Central body of a servo joint, indoors; 1,500 a year. Datum: output axis, mid-depth; mm.
- Covers: 28.5×46.5 outline (y −35.25 to 11.25), seams z 9 and −12.5; M2 screws (±11,8), (±11,−32).
- Front cover: M1.6 (−11.2,−22.85); 2 mm dowels (−12,3.25), (5,−33). Rear cover: 3.66 sockets round the x=11 screws.
- Bearing 13×5, front z 3.3, 300 N.
- Flanged bushes: 5×3 at (4.50,−11.13), z 3.3, 370 N; 4×1.5 at (3.97,−21.11), (−4.58,−16.75), z 7.4, 80 N.
- Wheels: 20.1 on datum from z 3.8; 13.6 at (−4.58,−16.75) from z 7.8.
- Motor 17×18, pilot 5×1.1, at (−0.77,−24.24), face z 5.8; M2 screws 11 apart, −20°.
- Board z −12.5; M1.6 (±9.8,−16.6), (0,7.5).
- Side sockets 12.4×4.9, y −5.5, from z −12.5.
- M2.5 brackets: sides (y,z) (−4,6), (−28,±6); ends x ±8, z ±6 (near end 6 only).

Gear centres decide how this body is made. Bearing, bush and dowel seats all open toward the front, so one milling set-up cuts them and holds their spacing. I mill it from 6061-T6 and anodise it black; 1,500 a year does not call for a casting die.

A deck 1.6 mm thick, from z 5.8 to 7.4, separates motor and gears. It takes the 1.1 mm pilot and the two countersunk motor screws. The output wheel needs more depth, so its pit goes down to z 3.3.

The bearing seat is 12.99 mm, a light press, with a lip behind it. The motor's bore is 17.1 mm with a lead-in, so the can slides in from the rear.

Round the electronics the side walls are 1.25 mm. Rear pockets have 2.6 mm corners for a stout cutter, and deeper wells between the bosses save mass. Two 3.6 mm spigots, 0.8 mm high and both at x = 11, let the rear cover fit one way only.

The model, in CadQuery:

```python
"""Middle case."""

import math
import cadquery as cq

CASE_W, CASE_L, CASE_D = 28.5, 46.5, 34
NEAR_END = 11.25  # from the axis
FAR_END = NEAR_END - CASE_L
CASE_MID = NEAR_END - CASE_L / 2
FRONT, REAR = CASE_D / 2, -CASE_D / 2
FRONT_SEAM, REAR_SEAM = FRONT - 8, REAR + 4.5
CORNER_CHAMFER = 1
LEAD = 0.3
WALL = 1.25
LIP = 0.8
POCKET_R = 2.6
THREADS = {1.6: (0.35, 1.25), 2: (0.4, 1.6), 2.5: (0.45, 2.05), 3: (0.5, 2.5)}
REAM_STOCK = 0.1
SCREW_PITCH_X, SCREW_PITCH_Y = 22, 40
CORNERS = [(i * SCREW_PITCH_X / 2, CASE_MID + j * SCREW_PITCH_Y / 2) for i, j in ((1, 1), (-1, 1), (-1, -1), (1, -1))]
SCREW_CLEAR = 2.2
FRONT_TAP, REAR_TAP = 5.4, 4.8  # thread depths from the seams
FIFTH = (-11.2, -22.85)
FIFTH_TAP = 4.6
POST_R = 2.2
DOWELS = [(-12, 3.25), (5, -33)]
DOWEL_D = 2
DOWEL_REAM = 3.2
DOWEL_DRILL = 3.8
SPIGOTS = CORNERS[::3]
SPIGOT_D = 3.6
SPIGOT_H = 0.8
MOUNT_D, MOUNT_CSK, MOUNT_Z, MOUNT_X = 2.5, 3, 6, 8
MOUNT_NEAR_Y, MOUNT_FAR_Y = -4, -28
MOUNT_TAP, MOUNT_TAP_NEAR = 3, 2.5
MOUNT_HOLES = (  # mouth, outward direction, thread depth
    [((s * CASE_W / 2, y, z), (s, 0, 0), MOUNT_TAP) for s in (1, -1)
     for y, z in ((MOUNT_NEAR_Y, MOUNT_Z), (MOUNT_FAR_Y, MOUNT_Z), (MOUNT_FAR_Y, -MOUNT_Z))]
    + [((s * MOUNT_X, FAR_END, t * MOUNT_Z), (0, -1, 0), MOUNT_TAP) for s in (1, -1) for t in (1, -1)]
    + [((s * MOUNT_X, NEAR_END, MOUNT_Z), (0, 1, 0), MOUNT_TAP_NEAR) for s in (1, -1)])
MODULE = {1: 0.3, 2: 0.3, 3: 0.4, 4: 0.4}
PINION_TEETH = {1: 12, 2: 10, 3: 10, 4: 11}
WHEEL_TEETH = {1: 44, 2: 54, 3: 40, 4: 49}
BEARING_ANGLE = {4: -68, 3: -93, 2: 153, 1: -63}  # from each wheel's axis to its pinion's
SHIFT = 0.4
GEAR_ROOM = 0.26


def polar(radius, degrees, centre=(0, 0)):
    return centre[0] + radius * math.cos(math.radians(degrees)), centre[1] + radius * math.sin(math.radians(degrees))


def wheel_d(stage):
    return MODULE[stage] * (WHEEL_TEETH[stage] + 2 - 2 * SHIFT)


AXES = {4: (0, 0)}
for n in (4, 3, 2, 1):
    AXES[n - 1] = polar(MODULE[n] * (PINION_TEETH[n] + WHEEL_TEETH[n]) / 2, BEARING_ANGLE[n], AXES[n])
DECK = 7.4
WHEEL_FLOOR = 3.3
DECK_POCKET_W, DECK_POCKET_Y, DECK_POCKET_MOTOR_R = 25, (-20.5, -6.5), 8.7
PARTS_CEILING, WELL_CEILING, WELL_END = -9, 2.1, -25.5
BEARING_WALL, BUSH_BOSS_R, MOTOR_RING_R = 1.2, 3.3, 9.5
SMALL_BUSH = (2, 4, 4.8, 1.5)
LARGE_BUSH = (3, 5, 5.8, 3)
BUSH_ROOM = 0.55
REAR_BUSH = {1: (SMALL_BUSH, DECK), 2: (SMALL_BUSH, DECK), 3: (LARGE_BUSH, WHEEL_FLOOR)}
BEARING_D = 13
REAR_BEARING_B = 5
BEARING_GRIP, LIP_W = 0.01, 0.7  # the outer rings are pressed in, up to a lip
REAR_BEARING_Z = WHEEL_FLOOR - REAR_BEARING_B
BAY_CEILING = REAR_BEARING_Z - LIP
MOTOR_D = 17
MOTOR_FACE = 5.8
MOTOR_PLAY = 0.1
MOTOR_LEAD = 0.5
PILOT_D = 5
PILOT_PLAY = 0.04
MOTOR_PCD = 11
MOTOR_SCREW_ANGLE = -20
CSK_D = 4.5
MOTOR_SCREWS = [polar(MOTOR_PCD / 2, MOTOR_SCREW_ANGLE + k * 180, AXES[0]) for k in range(2)]
WINDOW_Y = -5.5
WINDOW_L = 12.6
WINDOW_H = 5.1
BOARD_SCREWS = [(9.8, -16.6), (-9.8, -16.6), (0, 7.5)]
BOARD_POST_R = 1.9
BOARD_TAP = 3.8


def room(posts, corner, inset=WALL, far=None):
    """What lies inside the walls and clear of the posts [(centres, radius), ...], with round corners."""
    top, bottom = NEAR_END - inset - corner, (FAR_END + inset if far is None else far) + corner
    core = cq.Sketch().push([(0, (top + bottom) / 2)]).rect(CASE_W - 2 * (inset + corner), top - bottom).reset()
    for centres, radius in posts:
        core = core.push(centres).circle(radius + corner, mode="s").reset()
    grown = cq.Sketch()
    for face in core.clean().faces().vals():
        if face.Area() > 1:
            for wire in face.outerWire().offset2D(corner, "arc"):
                grown = grown.face(wire)
    return grown.reset()


def gear_pockets():
    """Outline and floor of the middle case's gear deck, and of the output wheel's pit."""
    pit = (
        cq.Sketch()
        .circle(wheel_d(4) / 2 + GEAR_ROOM)
        .push([AXES[3]]).circle(LARGE_BUSH[2] / 2 + GEAR_ROOM).reset()
    )
    deck = (
        cq.Sketch()
        .push([(0, sum(DECK_POCKET_Y) / 2)]).rect(DECK_POCKET_W, DECK_POCKET_Y[1] - DECK_POCKET_Y[0]).reset()
        .vertices().fillet(POCKET_R).reset()
        .push([AXES[1]]).circle(wheel_d(1) / 2 + GEAR_ROOM).reset()
        .push([AXES[0]]).circle(DECK_POCKET_MOTOR_R).reset()
    )
    return [(deck, DECK), (pit, WHEEL_FLOOR)]


def bay_pockets():
    """Outline and ceiling of the middle case's three rear steps: over the board, electronics bay, lightening wells."""
    posts = [(CORNERS, POST_R), (BOARD_SCREWS, BOARD_POST_R)]
    bosses = [([AXES[4]], BEARING_D / 2 + BEARING_WALL), ([AXES[3]], BUSH_BOSS_R), ([AXES[0]], MOTOR_RING_R)]
    return [(room(posts, POCKET_R), PARTS_CEILING),
            (room(posts, POCKET_R, far=WELL_END), BAY_CEILING),
            (room(posts + bosses, POCKET_R, far=WELL_END), WELL_CEILING)]


def turned(*points):
    """Turned piece from its half section (radius, z)."""
    return cq.Workplane("XZ").polyline(points).close().revolve(360, (0, 0, 0), (0, 1, 0))


def drilled_depth(d, depth):
    return depth + 1.6 * THREADS[d][0]


def drill_point(d):
    return d / 2 / math.tan(math.radians(59))


def tapped_hole(d, depth, mouth=None):
    """Cutter for a blind thread that runs from z = 0 downward."""
    core, floor, mouth = THREADS[d][1] / 2, -drilled_depth(d, depth), (mouth or d) / 2
    lead = [(mouth, 0), (d / 2, d / 2 - mouth)] if mouth > d / 2 else [(mouth, 0)]
    return turned((0, 0), *lead, (d / 2, -depth), (core, -depth), (core, floor), (0, floor - drill_point(2 * core)))


def dowel_hole(d):
    pilot = DOWEL_D - REAM_STOCK
    return turned((0, 0), (d / 2 + 0.15, 0), (d / 2, -0.15), (d / 2, -DOWEL_REAM), (pilot / 2, -DOWEL_REAM),
                  (pilot / 2, -DOWEL_DRILL), (0, -DOWEL_DRILL - drill_point(pilot)))


def seat(d, depth, lead=LEAD):
    """Cutter for a flat-bottomed seat with a lead-in, from z = 0 downward."""
    return turned((0, 0), (d / 2 + lead, 0), (d / 2, -lead), (d / 2, -depth), (0, -depth))


def bush_seat(bush):
    """Cutter for a seat that is reamed as deep as its bush, with room for the reamer below."""
    r, length = bush[1] / 2, bush[3]
    reamer_room = cq.Workplane("XY").circle(r - REAM_STOCK / 2).extrude(-(length + BUSH_ROOM))
    return seat(2 * r, length, 0.15).union(reamer_room)


def facing(z, points, way=1):
    """Places on the level z, whose own Z points along way."""
    return [cq.Location((*p, z), (0 if way > 0 else 180, 0, 0)) for p in points]


def cut_at(body, places, cutter):
    """The body, cut by the cutter at each of the places."""
    return body.cut(cq.Compound.makeCompound([cutter.val().moved(place) for place in places]))


case = (
    cq.Workplane("XY", origin=(0, CASE_MID, REAR_SEAM))
    .box(CASE_W, CASE_L, FRONT_SEAM - REAR_SEAM, centered=(True, True, False))
    .edges("|Z").chamfer(CORNER_CHAMFER)
)
spigots = cq.Workplane("XY", origin=(0, 0, REAR_SEAM)).pushPoints(SPIGOTS).circle(SPIGOT_D / 2).extrude(-SPIGOT_H)
case = case.union(spigots).faces("<Z").edges().chamfer(0.15)

# gear side
for outline, floor in gear_pockets():
    case = case.cut(cq.Workplane("XY", origin=(0, 0, floor)).placeSketch(outline).extrude(FRONT_SEAM - floor))
bearing_place = facing(WHEEL_FLOOR, [AXES[4]])
case = cut_at(case, bearing_place, seat(BEARING_D - BEARING_GRIP, REAR_BEARING_B))
case = cut_at(case, bearing_place, cq.Workplane("XY").circle(BEARING_D / 2 - LIP_W).extrude(-(REAR_BEARING_B + LIP)))
for axis, (bush, floor) in REAR_BUSH.items():
    case = cut_at(case, facing(floor, [AXES[axis]]), bush_seat(bush))
case = cut_at(case, facing(FRONT_SEAM, DOWELS), dowel_hole(DOWEL_D))
case = cut_at(case, facing(FRONT_SEAM, CORNERS), tapped_hole(2, FRONT_TAP))
case = cut_at(case, facing(FRONT_SEAM, [FIFTH]), tapped_hole(1.6, FIFTH_TAP))

# electronics side and motor bore
for outline, ceiling in bay_pockets():
    case = case.cut(cq.Workplane("XY", origin=(0, 0, REAR_SEAM)).placeSketch(outline).extrude(ceiling - REAR_SEAM))
case = cut_at(case, facing(PARTS_CEILING, [AXES[0]], -1),
              seat(MOTOR_D + MOTOR_PLAY, MOTOR_FACE - PARTS_CEILING, MOTOR_LEAD))
case = cut_at(case, facing(MOTOR_FACE, [AXES[0]], -1), seat(PILOT_D + PILOT_PLAY, DECK - MOTOR_FACE))
case = (
    case.copyWorkplane(cq.Workplane("XY", origin=(0, 0, DECK)))
    .pushPoints(MOTOR_SCREWS)
    .cskHole(SCREW_CLEAR, CSK_D, 90, DECK - MOTOR_FACE)
)
for corner in CORNERS:
    proud = SPIGOT_H if corner in SPIGOTS else 0
    case = cut_at(case, facing(REAR_SEAM - proud, [corner], -1), tapped_hole(2, REAR_TAP + proud))
case = cut_at(case, facing(REAR_SEAM, BOARD_SCREWS, -1), tapped_hole(1.6, BOARD_TAP))

# port windows and mounting holes
case = case.cut(
    cq.Workplane("XY", origin=(0, WINDOW_Y, REAR_SEAM))
    .box(CASE_W, WINDOW_L, WINDOW_H, centered=(True, True, False))
)
for mouth, outward, depth in MOUNT_HOLES:
    case = cut_at(case, [cq.Plane(origin=mouth, normal=outward).location], tapped_hole(MOUNT_D, depth, MOUNT_CSK))

result = case
```
